This is the bed of a two-axis stage that carries microplates under fixed optics. x = 0 is the instrument's centreline; y = 0 lies 171 mm behind its front.

- Rests on M5 posts at (±215, -100) and (±215, 322). Carries M5 posts at (±230, -135), (±230, 90), (±230, 322) and (-102, -132).
- Two 285 mm ball rails, 12 mm wide, run along y at x -120 and 200, centred on y 136.15. Their M3 screw holes are 25 mm apart, the end ones 5 mm from the rail's ends. The 34.7 mm runners must stop at the rail ends.
- Belt drive, up to 41 N: 42 mm stepper below (-90, 315), M5 idler bolt at (-90, -45), tension adjustable.
- A second 42.3 mm square motor hangs through the bed from the moving beam, at x -170, y 33 to 283.3.
- M20 x 1 optics: at (4, 130) from above, (60, 130) from below.
- M8 home sensor at (170, -27); bracket with M4 screws at (55, -124) and (195, -124).
- Room: x ±238, y -142 to 332; to 338 behind the stepper.
- 400 a year.

Rails, drive and optics all need places in one flat face, so the bed is a single plate: 8 mm 5052, laser cut, then drilled, reamed for the pressed pins and tapped, and anodised black against stray light. With 8 mm the M3 rail screws get 6.5 mm of thread, and the M20 x 1 holes hold their optics without added bosses.

The plate measures 471.4 x 472.5 mm. A 50 mm wide tab runs 5.5 mm further back, because the stepper's flange ends at y 336.2.

A 50 x 304.3 mm slot lets the hanging motor travel, with 3.9 mm at its sides and 5.9 mm at the ends.

Two pressed 4 mm pins touch the side of the first rail and set its direction. The second rail has none: it is aligned by running the beam, so the two cannot fight. Two more pins stand against the first rail's ends and stop the runner there. The idler's bolt sits in a 12 mm long slot, which tightens the belt.

CAD program (FreeCAD, mm):

```python
"""Stage plate."""

import FreeCAD as App
import Part
from FreeCAD import Vector

TB = 2
CLEAR = {3: 3.4, 4: 4.5, 5: 5.5}
DOWEL = 4
PRESS = 0.02
BASE_HALF = 240.5
BASE_FRONT = -152
SEAL_GAP = 2.8
CORNER_SEAL = 8
WALL_SEAL = (16, 6)
STAGE = 98
SLAB = 8
BLOCK = 34.7
LOAD = (-52, -79)  # middle of the microplate in its loading position
RAIL_Y_L, RAILS_X, BLOCKS_Y = 285, (-120, 200), 11
TRAVEL_Y = RAIL_Y_L - BLOCK
Y_MOTOR = (-90, 315)
Y_IDLER = (-90, -45)
X_MOTOR = (-170, 33)
IDLER_SLOT = 5.8
LOCK = (-50, -53)
PUSHER = (80, -25)
PUSHER_TAIL = (16, -4)
BULKHEAD_Y = 338
DECK_HALF = BASE_HALF - TB - SEAL_GAP
LOW_POSTS = [(x, y) for x in (-215, 215) for y in (-100, 322)]
DECK_POSTS = [(x, y) for x in (-230, 230) for y in (-135, 90, 322)]
AXIS, LOWER_AXIS = (4, 130), (60, 130)
PILOT = 22.5


def square(dx, dy, about=(0, 0)):
    return [(about[0] + i * dx / 2, about[1] + j * dy / 2) for i in (-1, 1) for j in (-1, 1)]


def rail_holes(length):
    count = int((length - 10) // 25) + 1
    return [25 * (k - (count - 1) / 2) for k in range(count)]


RAIL_Y = BLOCKS_Y + TRAVEL_Y / 2
LOCK_XY = (LOAD[0] + LOCK[0], LOAD[1] + LOCK[1])
SENSOR = (170, BLOCKS_Y - 38)
STAGE_SCREWS = [*LOW_POSTS, *DECK_POSTS, LOCK_XY]
RAIL_SCREWS = [(x, RAIL_Y + y) for x in RAILS_X for y in rail_holes(RAIL_Y_L)[::-2]]
STOP_PINS = [(RAILS_X[0], RAIL_Y + s * (RAIL_Y_L / 2 + 2)) for s in (-1, 1)]
DATUM_PINS = [(RAILS_X[0] - 8, RAIL_Y + s * (RAIL_Y_L / 2 - 30)) for s in (-1, 1)]  # the second long rail is set by running the beam
MOTOR_SCREWS = square(31, 31, Y_MOTOR)
CAM_Y = LOAD[1] + PUSHER[1] + PUSHER_TAIL[1] - 2
CAM_SCREWS = [(x, CAM_Y - 14) for x in (55, 195)]


def drill(places, d):
    return [Part.makeCylinder(d / 2, SLAB + 2, Vector(x, y, STAGE - SLAB - 1)) for x, y in places]


def round_corners(shape, r):
    return shape.makeFillet(r, [e for e in shape.Edges if e.BoundBox.ZLength > SLAB / 2])


def drive_holes():
    """For the motor, home sensor, stop pins and datum pins of one axis."""
    return (drill([Y_MOTOR], PILOT)
            + drill(MOTOR_SCREWS, CLEAR[3])
            + drill([SENSOR], 8)
            + drill(STOP_PINS + DATUM_PINS, DOWEL - PRESS))


front, back = BASE_FRONT + TB + CORNER_SEAL + 0.5, BULKHEAD_Y - WALL_SEAL[1] - 1
tab_left, tab_right, tab_back = Y_MOTOR[0] - 25, Y_MOTOR[0] + 25, BULKHEAD_Y - 1.5
outline = [(-DECK_HALF, front), (DECK_HALF, front), (DECK_HALF, back), (tab_right, back),
           (tab_right, tab_back), (tab_left, tab_back), (tab_left, back), (-DECK_HALF, back)]
points = [Vector(x, y, STAGE - SLAB) for x, y in outline]
stage = Part.Face(Part.makePolygon(points + points[:1])).extrude(Vector(0, 0, SLAB))
stage = round_corners(stage, 2)

# the cross motor runs in it
window = Part.makeBox(50, TRAVEL_Y + 54, SLAB + 2, Vector(X_MOTOR[0] - 25, X_MOTOR[1] - 27, STAGE - SLAB - 1))
window = round_corners(window, 6)

# tightens the belt
r = IDLER_SLOT / 2
h = 12 / 2 - r
slot_wire = Part.Wire([
    Part.LineSegment(Vector(r, -h, 0), Vector(r, h, 0)).toShape(),
    Part.Arc(Vector(r, h, 0), Vector(0, h + r, 0), Vector(-r, h, 0)).toShape(),
    Part.LineSegment(Vector(-r, h, 0), Vector(-r, -h, 0)).toShape(),
    Part.Arc(Vector(-r, -h, 0), Vector(0, -h - r, 0), Vector(r, -h, 0)).toShape(),
])
slot = Part.Face(slot_wire).extrude(Vector(0, 0, SLAB + 2))
slot.translate(Vector(*Y_IDLER, STAGE - SLAB - 1))

holes = (drill(STAGE_SCREWS, CLEAR[5])
         + drill(RAIL_SCREWS, 3)
         + drill(CAM_SCREWS, 4)
         + drill([AXIS, LOWER_AXIS], 20)
         + drive_holes())

result = stage.cut([window, slot, *holes])
Part.show(result)
```
